The fixed section of a glass lifter's telescopic boom carries a sliding section 140 mm high and 100 wide, and is itself held between two pivot plates 140 mm apart. From the pivot, its axis runs 210 mm higher; the lift cylinder pushes 465 mm ahead, the sliding section's tail draws in to 110 mm behind, a 60 mm roller under that section is centred 1,245 mm ahead and 110 up, and guide pads centred 1,175 mm ahead fill 11.7 mm above and beside it with 0.3 mm of play, held by one M6 countersunk screw above and two on each side, 70 mm apart in height. Pads that fill as much stand on all four sides of the sliding section, 45 mm from its tail end, and run inside the fixed one. It carries 400 kg at 2,267 mm ahead or 200 kg at 3,017 mm, outdoors, and 150 are needed a year.

The pads need 12 mm round the sliding section, so the opening is 164 × 124 mm. With the plates 140 mm apart, that leaves an 8 mm wall: a rectangular S355 tube of 180 × 140 × 8 mm, which needs no long seam welds.

The pane bends it most at the lift cylinder. There 400 kg × 9.81 × 1.80 m is 7.1 kN m, over a modulus of 235,000 mm³: 30 MPa, even if the sliding section took none of it. Strength is ample, and the room for the pads sets the size.

The tube starts 135 mm behind the pivot, 25 mm beyond the drawn-in tail, and ends 1,240 mm ahead on its axis. I saw the mouth at 21°, so the underside stops at 1,205 mm. A square end would run into the roller.

Five 6.6 mm holes are countersunk from outside, so the pads' screws lie flush.

The model, in build123d:

```python
"""Outer boom. z runs forward along the tube's axis and x up; the origin lies 210 mm above the pivot."""

import math
from build123d import *

CLEAR = {3: 3.4, 4: 4.5, 5: 5.5, 6: 6.6, 8: 9, 10: 11, 12: 13.5}  # clearance holes, ISO 273
OUTER, OUTER_U, MOUTH_MITRE = (180, 140, 8, 16), (-135, 1240), 21  # high, wide, wall, corner
MOUTH_PAD_U = 1175
SIDE_PAD_SCREWS = (70, 0)
PAD_SCREW = 6
SINK_D = 13.5


def grid(at, pitch):
    """The two or four screws of a pattern."""
    return sorted({(at[0] + a * pitch[0] / 2, at[1] + b * pitch[1] / 2) for a in (-1, 1) for b in (-1, 1)})


def box_section(w, h, wall, r):
    with BuildSketch() as sketch:
        RectangleRounded(w, h, r)
        RectangleRounded(w - 2 * wall, h - 2 * wall, r - wall, mode=Mode.SUBTRACT)
    return sketch.sketch


def boom_tube(section, span, mitre):
    with BuildPart() as tube:
        extrude(Plane.XY.offset(span[0]) * box_section(*section), amount=span[1] - span[0] + section[0])
        split(bisect_by=Plane((0, 0, span[1]), z_dir=(-math.tan(math.radians(mitre)), 0, 1)), keep=Keep.BOTTOM)
    return tube.part


def pad_places(section, u, ways):
    """Places on a tube's outer faces, over the pads inside, facing outward, with y along the tube."""
    return [Plane((x * section[0] / 2, y * section[1] / 2, u), (y, -x, 0), (x, y, 0)).location for x, y in ways]


MOUTH_PADS, MOUTH_SIDES = pad_places(OUTER, MOUTH_PAD_U, [(1, 0)]), pad_places(OUTER, MOUTH_PAD_U, [(0, 1), (0, -1)])
SIDE_PAD_HOLES = grid((0, 0), SIDE_PAD_SCREWS)
MOUTH_SCREWS = [*MOUTH_PADS, *[pad * Pos(*p) for pad in MOUTH_SIDES for p in SIDE_PAD_HOLES]]

with BuildPart() as boom:
    add(boom_tube(OUTER, OUTER_U, MOUTH_MITRE))
    with Locations(*MOUTH_SCREWS):
        CounterSinkHole(CLEAR[PAD_SCREW] / 2, SINK_D / 2, 2 * OUTER[2], 90)

result = boom.part
```
